A position switch is fixed anywhere round a resin tube by one M3 screw, which passes inward through a 3.5 mm groove and pulls on this part inside. The tube is 15.5 mm inside with a 1.5 mm wall on both sides of the groove, a post up to 6.5 mm across stands on its axis, and the screw's tip reaches 3.7 mm from that axis. Tightened to 0.4 N m, the screw pulls with about 670 N, which the resin rims must bear without being crushed; loosened, the part slides round the groove and must not turn with the screw. Two go in each product, 6,000 a year.

The resin's limit sets the bearing area. The nut is 8 mm long across a 3.5 mm groove, so it rests on 2.25 mm of each rim, and 7 mm wide, of which 6.4 mm touches between the rounded corners: 670 / (2 × 2.25 × 6.4) gives about 23 MPa.

Its outer face has the tube's own radius, 7.75 mm, so it bears evenly. The same curve and length keep it from turning with the screw. The flat inner face is 3.8 mm from the axis, clear of the post, and leaves nearly 4 mm of M3 thread at the middle.

The section is the same along its whole length, so it is drawn as an aluminium profile, sawn to 8 mm, drilled and tapped in a jig. Corners of 0.5 mm in the section and tumbling after sawing let it slide without scraping the resin. Aluminium also leaves the switch's magnetic field alone.

The model, in CadQuery:

```python
"""Holding nut."""

from math import sqrt
import cadquery as cq

TUBE_D = 18.5
WALL = 1.5
ROOM_R = TUBE_D / 2 - WALL
BLOCK_M = 3
NUT_W, NUT_L, NUT_X = 7, 8, 3.8  # holding nut

corner_x = sqrt(ROOM_R**2 - (NUT_W / 2) ** 2)  # where the flat sides meet the round back

nut = (
    cq.Workplane("XY")
    .moveTo(NUT_X, -NUT_W / 2)
    .lineTo(corner_x, -NUT_W / 2)
    .threePointArc((ROOM_R, 0), (corner_x, NUT_W / 2))
    .lineTo(NUT_X, NUT_W / 2)
    .close()
    .extrude(NUT_L / 2, both=True)
    .edges("|Z")
    .fillet(0.5)
    .cut(cq.Workplane("YZ").circle(BLOCK_M / 2).extrude(TUBE_D / 2))
)

result = nut
```
